Design the pinion that takes a servo motor's torque, up to 9.3 mN m at stall and 25,500 rpm when free, into the first gear wheel. Heights are from the motor's front face: the knurled 1.5 mm shaft ends at 3.6 mm, the motor's nose at 0.8 mm, and a roof lies at 4.0 mm, with 2.0 mm of free radius round the axis. The steel wheel has 48 teeth of module 0.3 with a profile shift of -0.4, stands 8.55 mm away and spans 2.1 to 3.1 mm; the ratio is 48:9. It runs in grease, and 20,000 are wanted each year.

Nine teeth of module 0.3 leave little metal round a 1.5 mm shaft. Unshifted, the root circle would be 1.95 mm and the wall over the bore 0.25 mm. A profile shift of +0.4 matches the wheel, raises the root to 2.19 mm and the wall to 0.37 mm, and lessens the undercut. The tips come to 3.54 mm, inside the free radius.

The tooth force is only 9.3 / 1.35 = 7 N, so hardened steel isn't needed. Phosphor bronze runs well against steel and yields over the knurl where a hard ring could crack. The bore is 1.45 mm for a press fit.

The pinion is 2.4 mm long, from 1.2 mm to the shaft's end. The wheel needs 1.0 mm of that; the rest lengthens the grip. It is turned and drilled from rod, and the teeth are hobbed straight through.

CAD program (FreeCAD, mm):

```python
"""Motor pinion; its lower end lies on z = 0, 1.2 mm above the motor's front face."""

import math
import FreeCAD as App
import Part
from FreeCAD import Vector

PRESSURE_ANGLE = 20
MODULE, TEETH, SHIFT, BACKLASH = 0.3, 9, 0.4, 0.0
TIP_D = round(MODULE * (TEETH + 2 + 2 * SHIFT), 2)
ROOT_D = MODULE * (TEETH - 2.5 + 2 * SHIFT)

MOTOR_PINION_L, MOTOR_PINION_BORE_D = 2.4, 1.45  # pressed on the shaft's knurl


def spline(points):
    curve = Part.BSplineCurve()
    curve.interpolate(points)
    return curve.toShape()


def teeth():
    """Involute outline with a tooth on +x."""
    pitch_r, pressure = MODULE * TEETH / 2, math.radians(PRESSURE_ANGLE)
    base_r, tip_r, root_r = pitch_r * math.cos(pressure), TIP_D / 2, ROOT_D / 2
    thickness = MODULE * (math.pi / 2 + 2 * SHIFT * math.tan(pressure)) - BACKLASH

    def half_angle(r):
        roll = math.acos(min(base_r / r, 1))
        return thickness / (2 * pitch_r) + math.tan(pressure) - pressure - math.tan(roll) + roll

    def at(r, angle):
        return Vector(r * math.cos(angle), r * math.sin(angle), 0)

    foot_r, step = max(base_r, root_r), 2 * math.pi / TEETH
    radii = [foot_r + (tip_r - foot_r) * share for share in (0, 0.1, 0.35, 0.65, 1)]
    land, foot = half_angle(tip_r), half_angle(root_r)
    edges = []
    for middle in (k * step for k in range(TEETH)):
        right, left = [[at(r, middle + side * half_angle(r)) for r in radii] for side in (-1, 1)]
        edges += [
            Part.LineSegment(at(root_r, middle - foot), right[0]).toShape(),
            spline(right),
            Part.Arc(*[at(tip_r, middle + a) for a in (-land, 0, land)]).toShape(),
            spline(left),
            Part.LineSegment(left[0], at(root_r, middle + foot)).toShape(),
            Part.Arc(*[at(root_r, middle + a) for a in (foot, step / 2, step - foot)]).toShape(),
        ]
    return Part.Face(Part.Wire(edges))


pinion = teeth().extrude(Vector(0, 0, MOTOR_PINION_L))
pinion = pinion.cut(Part.makeCylinder(MOTOR_PINION_BORE_D / 2, MOTOR_PINION_L))

result = pinion
Part.show(result)
```
